When a dealer lowers the 16 kg tote rack onto a delivery robot's base, an electrical coupling has to meet blind. Two of these guide the rack down. 600 a year.

Heights are from the top of the base's deck, with the rack seated:

- The deck is 4.76 mm thick. It has a round hole of 14.7 mm for one guide, and a slot 14.7 mm wide and 19 mm long for the other.
- Each guide is fixed in a square steel tube of the rack, from 10 to 29 mm up, which has a 12 mm hole right through.
- On the way it passes an 18 mm hole in a plastic pan, a sponge ring of 20 mm bore and a 24 mm hole in the base's plastic cover.
- The coupling meets when the rack is still 10.5 mm up. By then the rack must be within 0.3 mm.
- Free depth below the deck's top: 42 mm, down to a cable.
- Sideways load while landing: 160 N at the tip.

The guide must find its hole from a rough start, yet be exact before the coupling meets. So it has a long point: 12 mm of taper from a 4 mm tip, which catches the hole when the rack is about 5 mm off.

The full diameter begins 20 mm below the deck's top. It is therefore in the hole with the rack still 20 mm up, well before the coupling's 10.5 mm.

Bright bar of 14.29 mm serves as it comes, with 0.2 mm of play all round in the 14.7 mm hole. Only the ends are turned. S235 welds to the tube.

The upper end is an 11.8 mm stem through the tube, chamfered at its end, and its shoulder sets the depth. With 160 N at the tip, 42 mm below the shoulder, the stem sees 6,720 / 161 mm³ = 42 MPa.

CAD program (FreeCAD, mm):

```python
"""Rack pilot. Welded into a square tube of the rack; z = 0 is the deck's top."""

import FreeCAD as App
import Part
from FreeCAD import Vector

WALL = 3
HOOD_TOP = 371
DECK_TOP = HOOD_TOP - WALL
TRAYS = (375, 907)
RAIL = 19.05
FOOT_D = 20
FOOT_STEM = 12
FOOT_H = TRAYS[0] + WALL - DECK_TOP
PILOT_D = 14.287
PILOT_L = 32
PILOT_TIP = (4, 12)
FOOT_PROFILE = [(FOOT_D, 0), (FOOT_D, FOOT_H), (FOOT_STEM - 0.2, FOOT_H), (FOOT_STEM - 0.2, FOOT_H + RAIL - 0.5), (FOOT_STEM - 1.2, FOOT_H + RAIL)]
PILOT_NOSE = [(PILOT_TIP[0], -PILOT_L), (PILOT_D, PILOT_TIP[1] - PILOT_L)]
PILOT_STEM = [(PILOT_D, FOOT_H), *FOOT_PROFILE[2:]]
profile = [(0, -PILOT_L), *PILOT_NOSE, *PILOT_STEM, (0, FOOT_H + RAIL)]

points = [Vector(d / 2, 0, z) for d, z in profile]
face = Part.Face(Part.makePolygon(points + points[:1]))
round_part = face.revolve(Vector(0, 0, 0), Vector(0, 0, 1), 360)

result = round_part
Part.show(result)
```
